Torque has to pass from a small gearmotor to a sweeping wheel that runs on its own bearings. The two axes may lie up to 0.7 mm apart in any direction, and the motor must feel no side load from that. Design the piece between them.

The motor's side is a brass hexagon, 12 mm across flats, entering from above. The wheel's side is a pocket in printed plastic, 24 mm round with two flats 19.6 mm apart, and 8.1 mm deep. A bearing closes it below, and the hexagon ends 1 mm above that bearing. Peak torque is 0.25 N m at up to 240 rpm. No one will grease it, and some fine dust gets in. 200 a year.

An offset in any direction can be split into two slides at right angles, as in an Oldham coupling. This piece slides one way on the hexagon and the other way in the wheel's pocket.

Its hole is a hexagon 12.24 mm across two flats, drawn out by 0.7 mm each way along them. Outside, it is a 22.4 mm disc cut to 19.4 mm between flats, so that it can move 0.8 mm each way in the round pocket. Between the hole's corner and the outer flat 1.9 mm of wall remains. At 0.25 N m the outer flats, about 11 mm long, press with some 22 N. The hexagon's flats are only 6.9 mm long and press with some 36 N, which is still little.

PA12 slides on brass and on plastic without grease, but not without friction. At a coefficient of about 0.25, peak torque leaves a side load of 2 x 0.25 x 36 = 18 N along the hexagon's flats and 2 x 0.25 x 22 = 11 N across them, together some 21 N on the motor's shaft. So the need for no side load is not met, and no cure lies within the brief: any dry slide rubs, and a coupling that bends instead pushes back like a spring. Whether the motor may take these 21 N is for the lead engineer to decide. If it may, the gearmotor's designer is asked for a shaft rated for at least 21 N sideways at the hexagon, about 19 mm from the gearbox's face. Sintering makes the odd hole without a tool. The piece is 7.5 mm thick, which leaves 0.6 mm of end play, and its rims are chamfered 0.4 mm.

The model, in CadQuery:

```python
"""Drive slider."""

import math
import cadquery as cq


def cos(angle): return math.cos(math.radians(angle))


HEX_AF = 12
BEARING = (15, 24, 5)
SLIDER_FLAT, SLIDER_T, SLIDER_PLAY, SLIDER_FLOAT = 9.7, 7.5, 0.12, 0.7  # an Oldham slider takes up so much offset between motor and axle


def symmetric(half):
    return half + [(-x, y) for x, y in reversed(half)]


flat, corner = HEX_AF / 2 + SLIDER_PLAY, (HEX_AF / 2 + SLIDER_PLAY) / cos(30)

opening = (
    cq.Workplane("XY")
    .polyline(symmetric([(corner / 2 + SLIDER_FLOAT, -flat), (corner + SLIDER_FLOAT, 0), (corner / 2 + SLIDER_FLOAT, flat)]))
    .close()
    .extrude(SLIDER_T)
)

result = (
    cq.Workplane("XY")
    .circle(BEARING[1] / 2 - (SLIDER_FLOAT + SLIDER_PLAY))
    .extrude(SLIDER_T)
    .intersect(cq.Workplane("XY").box(2 * SLIDER_FLAT, 2 * BEARING[1], SLIDER_T, centered=(True, True, False)))
    .cut(opening)
    .faces("<Z or >Z")
    .edges()
    .chamfer(0.4)
)
```
